A 25 kg battery carriage slides along the inside of an underwater vehicle to trim its pitch. Design the rail; two of them carry it side by side.

Each rail spans 534 mm between two aluminium bulkheads, 8 mm thick, which have reamed 12 mm holes. The two rails also hold the bulkheads square and at their distance. Both ends must be fastened from outside the bulkheads, and the front bulkhead comes off for service. The carriage has two plain bushes on each rail, 430 mm apart, and moves 30 mm either way from the middle. Bushes can be had for 12, 16 or 20 mm rails.

Keep the sag under 0.3 mm so that the drive screw stays in line. The hull is dry, but condensation is likely. Twelve rails a year, two per vehicle.

Sag picks the diameter. Each bush carries 25 × 9.81 / 4 = 61 N, 52 mm from a bulkhead at mid-travel. Treated as simply supported, a 16 mm steel rail sags 0.18 mm. At 12 mm it would sag (16/12)⁴ = 3.2 times as much, 0.57 mm, and have no shoulder against a 12 mm hole. 20 mm would only add weight.

Stainless 316 stands condensation without a coating that the bushes could wear off. The run is ground to 15.96 mm.

Each end is turned down to an 11.97 mm pilot, 6 mm long. It centres the rail, and the shoulder behind it sets the bulkheads' distance. As the pilot is shorter than the 8 mm plate, a screw and washer outside clamp the plate against the shoulder. The washer must be a heavy one, 17 mm across and 3 mm thick, for an ordinary M6 washer is 12 mm across and would sink into the 12 mm hole. The M6 threads are 14 mm deep.

The model, in CadQuery:

```python
"""Rail."""

import math
import cadquery as cq

RAIL_L = 534
RAIL_R = 8
PITCH = {6: 1}


def tapped(size, depth):
    """depth is the thread's; the drill goes two and a half pitches further."""
    pitch = PITCH[size]
    r = (size - pitch) / 2
    drill_depth = depth + 2.5 * pitch
    tip = drill_depth + r * math.tan(math.radians(31))
    return (
        cq.Workplane("XY")
        .polyline([(-2, 0), (-2, size / 2), (depth, size / 2), (depth, r), (drill_depth, r), (tip, 0)])
        .close()
        .revolve(360, (0, 0, 0), (1, 0, 0))
    )


RAIL_PILOT_R, RAIL_PILOT_L = 6, 6

pilot, run = RAIL_PILOT_R - 0.015, RAIL_R - 0.02
pilots = (
    cq.Workplane("YZ", origin=(-RAIL_PILOT_L, 0, 0))
    .circle(pilot)
    .extrude(RAIL_L + 2 * RAIL_PILOT_L)
    .faces("<X or >X")
    .edges()
    .chamfer(0.5)
)
rail = (
    cq.Workplane("YZ")
    .circle(run)
    .extrude(RAIL_L)
    .faces("<X or >X")
    .edges()
    .chamfer(0.5)
    .union(pilots)
)

hole = tapped(6, 14).translate((-RAIL_PILOT_L, 0, 0))
rail = rail.cut(hole).cut(hole.mirror("YZ", (RAIL_L / 2, 0, 0)))

result = rail
```
